Holder for a mapping camera that looks straight down from a drone. It is screwed under a flat plate through four M3 holes at (±37.7, ±16). Datum: the plate's underside at the camera's centre, y toward the tail.

The camera body is 66 mm in x, 57 mm in y and 22.5 mm high. Its back lies against the plate, its lens points down, and it goes in from below. A 1/4-20 tripod socket, 5.5 mm deep, opens toward +y at x = 14, 11 mm down. The screw for it is 9.5 mm long under its head and has a locking patch, since it alone holds the camera up. Card slot and USB socket sit in the two x faces, at y = 0 and 11 mm down, and must be usable with the camera in place.

Safety washers, 11 mm across, hang from the drone at (0, -43) and (0, 38), 20.5 mm down; stay clear of them. The plate floats on soft dampers and can shift 1.25 mm toward either washer. The rated load is 600 g, with constant vibration. 100 a year.

The camera offers one thread, so the holder must draw it against something flat. I print a frame in PA12, open above and below, 84 x 62 x 22.5 mm with 1.8 mm walls. Inside the rear wall a land 50 mm wide meets the camera, and the tripod screw pulls the two together. In front 0.7 mm stays free, so the body slides in.

The screw must not reach the bottom of its 5.5 mm socket. A boss outside the wall sets its head 33.5 mm from centre, so 4.5 mm of thread enters.

Four 8 mm bosses take brass inserts from above for the plate's screws. They stand 0.7 mm from the camera's sides and limit how far it can shift. A window of 23 x 15 mm in each side lets in a finger or a USB plug.

The rear wall ends at y = 31, which is 1.5 mm from the nearer washer at rest. A full shift of the plate leaves 0.25 mm, and at the washer's height a tilt of 0.7° takes that too. So the wall as drawn does not stay clear. It needs a notch at x = 0, 14 mm wide and 6 mm up from its lower edge, through wall and land. The camera is then the nearest thing, 4 mm from the washer at rest and 2.75 mm after a full shift. Still look there for rub marks after the first flights. Shallow grooves run across the front face.

The model, in FreeCAD:

```python
"""Cradle. Hangs from z = 0; the camera comes in from below, between the four screw bosses. A window in each side gives a finger the camera's card and USB socket."""

import FreeCAD as App
import Part
from FreeCAD import Vector

INSERT_D = 4
INSERT_LENGTH = 4
CRADLE, CRADLE_WALL = (84, 62, 22.5), 1.8
CRADLE_SCREWS = [(i * 37.7, j * 16) for j in (-1, 1) for i in (1, -1)]
CAMERA_BODY = (66, 57, CRADLE[2])
TRIPOD_D = 6.35
TRIPOD_REACH = 4.5
TRIPOD_LENGTH, TRIPOD_BOSS_D, TRIPOD_X, TRIPOD_DROP = 9.5, 13, 14, 11
TRIPOD_SEAT = CAMERA_BODY[1] / 2 + TRIPOD_LENGTH - TRIPOD_REACH
CRADLE_WINDOW = (23, 15)


def centred_box(x, y, z, centre):
    return Part.makeBox(x, y, z, centre - Vector(x / 2, y / 2, z / 2))


width, depth, height = CRADLE


def rounded_block(x, y, radius):
    block = centred_box(x, y, height, Vector(0, 0, -height / 2))
    return block.makeFillet(radius, [e for e in block.Edges if e.BoundBox.ZLength > 1])


cradle = rounded_block(width, depth, 3.5).cut(
    rounded_block(width - 2 * CRADLE_WALL, depth - 2 * CRADLE_WALL, 1.7))
cradle = cradle.makeChamfer(0.4, [e for e in cradle.Edges if e.CenterOfMass.z < -height + 0.01])

down = Vector(0, 0, -1)
bosses = [Part.makeCylinder(4, 12, Vector(x, y, 0), down) for x, y in CRADLE_SCREWS]
inserts = [Part.makeCylinder(INSERT_D / 2, INSERT_LENGTH + 2, Vector(x, y, 0), down) for x, y in CRADLE_SCREWS]
cradle = cradle.fuse(bosses).removeSplitter().cut(inserts)

grooves = [centred_box(72, 1, 0.8, Vector(0, -depth / 2, -10))]
grooves += [centred_box(60, 0.6, 0.5, Vector(0, -depth / 2, z)) for z in (-4, -20.5)]
grooves += [centred_box(14, 0.8, 2.5, Vector(x, -depth / 2, z)) for x, z in ((-24, -15), (19, -17))]
cradle = cradle.cut(grooves)

land = centred_box(50, depth - 2 * CRADLE_WALL - CAMERA_BODY[1], height - 4,
                   Vector(0, depth / 2 - CRADLE_WALL, -2 - (height - 4) / 2))  # the land that the camera is drawn against
cradle = cradle.fuse(land).removeSplitter()

seat, inward = Vector(TRIPOD_X, TRIPOD_SEAT, -TRIPOD_DROP), Vector(0, -1, 0)
boss = Part.makeCylinder(TRIPOD_BOSS_D / 2, TRIPOD_SEAT - depth / 2, seat, inward)  # the boss sets how far the screw stands out
cradle = cradle.fuse(boss).removeSplitter()
cradle = cradle.cut(Part.makeCylinder(TRIPOD_D / 2 + 0.3, TRIPOD_LENGTH, seat, inward))

window = centred_box(2 * width, *CRADLE_WINDOW, Vector(0, 0, -TRIPOD_DROP))
window = window.makeFillet(3, [e for e in window.Edges if e.BoundBox.XLength > 1])
cradle = cradle.cut(window)

result = cradle.removeSplitter()
Part.show(result)
```
